Design the small gear of a compound pair that turns on a fixed 1.5 mm hardened axle in a steering servo, at about 1,000 rpm unloaded and with 0.21 N m at stall. Heights are from the face it rests on, and a bush flange closes the space at 4.35 mm. Its own larger wheel, in tempered steel, has a crown from 0 to 1.8 mm that must be fixed to it without slip. It drives a case-hardened wheel of 45 teeth, module 0.3, 20 degrees, shift -0.45, lying from 2.2 to 4.1 mm on an axis 8.25 mm away. Lubrication is grease, and the yearly number is 50,000.

The centre distance gives 2 x 8.25 / 0.3 - 45 = 10 teeth, shifted by +0.45 against undercut and to match the wheel. The tooth force is 0.21 / 0.0015 = 140 N on a 1.9 mm face. That calls for case-hardened 16MnCr5: hard flanks over a tough core.

- The bore is 1.54 mm, lapped after hardening. It leaves 0.49 mm to the tooth root, too little for a key or pin.
- The teeth therefore do the fixing. They run the full length, and over the lower 1.8 mm are turned down to 3.3 mm across to enter a toothed hole in the crown. The uncut teeth above form a shoulder that sets the depth.
- A small chamfer leads the turned-down end in.
- The length is 4.1 mm, which leaves 0.25 mm of end play under the flange.

The model, in CadQuery:

```python
"""Second pinion."""

from math import acos, cos, degrees, pi, radians, sin, tan
import cadquery as cq


class Gear:
    """Involute teeth, with the first tooth on +x."""

    def __init__(self, module, teeth, shift, pressure_angle=20, backlash=0.02, short=0):
        self.module = module
        self.teeth = teeth
        self.shift = shift
        self.pressure_angle = pressure_angle
        self.backlash = backlash
        self.short = short  # modules by which the tips are turned down, for a land of 0.4 modules

    @property
    def pitch_r(self):
        return self.module * self.teeth / 2

    @property
    def tip_r(self):
        return self.pitch_r + self.module * (1 + self.shift - self.short)

    @property
    def root_r(self):
        return self.pitch_r - self.module * (1.25 - self.shift)

    @property
    def base_r(self):
        return self.pitch_r * cos(radians(self.pressure_angle))

    @property
    def stub_r(self):
        """What is left of a pinion's teeth where they are turned down to enter its wheel."""
        return round(self.pitch_r + self.module * 0.5, 2)

    def half_tooth(self, r):
        """Half of a tooth's thickness at radius r, in degrees."""
        flank, there = radians(self.pressure_angle), acos(min(self.base_r / r, 1))
        thickness = self.module * (pi / 2 + 2 * self.shift * tan(flank)) - self.backlash
        return degrees(thickness / 2 / self.pitch_r + tan(flank) - flank - tan(there) + there)

    def point(self, tooth, side, r):
        return polar(r, 360 * tooth / self.teeth + side * self.half_tooth(r))


SECOND_PINION = Gear(0.3, 10, 0.45, short=0.15)
SECOND_PINION_L = 4.1
BELL_T = 1.8
STUB_LEAD = 0.15
FAR_AXLE_D = 1.5
FAST_PLAY = 0.04


def polar(r, angle):
    return r * cos(radians(angle)), r * sin(radians(angle))


def teeth(gear):
    """The outline of a gear."""
    root, start, tip = gear.root_r, gear.base_r, gear.tip_r
    middle = (start + tip) / 2
    pitch = 360 / gear.teeth
    outline = cq.Workplane("XY").moveTo(*gear.point(0, -1, root))
    for k in range(gear.teeth):
        outline = (
            outline
            .lineTo(*gear.point(k, -1, start))
            .threePointArc(gear.point(k, -1, middle), gear.point(k, -1, tip))
            .threePointArc(polar(tip, k * pitch), gear.point(k, 1, tip))
            .threePointArc(gear.point(k, 1, middle), gear.point(k, 1, start))
            .lineTo(*gear.point(k, 1, root))
            .threePointArc(polar(root, (k + 0.5) * pitch), gear.point(k + 1, -1, root))
        )
    return outline.close()


gear = SECOND_PINION
bore = (FAR_AXLE_D + FAST_PLAY) / 2
length = SECOND_PINION_L
stub = BELL_T

turned = (
    cq.Workplane("XZ")
    .polyline([(bore, 0), (gear.stub_r - STUB_LEAD, 0), (gear.stub_r, STUB_LEAD), (gear.stub_r, stub),
               (gear.tip_r + 1, stub), (gear.tip_r + 1, length), (bore, length)])
    .close()
    .revolve(360, (0, 0, 0), (0, 1, 0))
)

result = teeth(gear).extrude(length).intersect(turned)
```
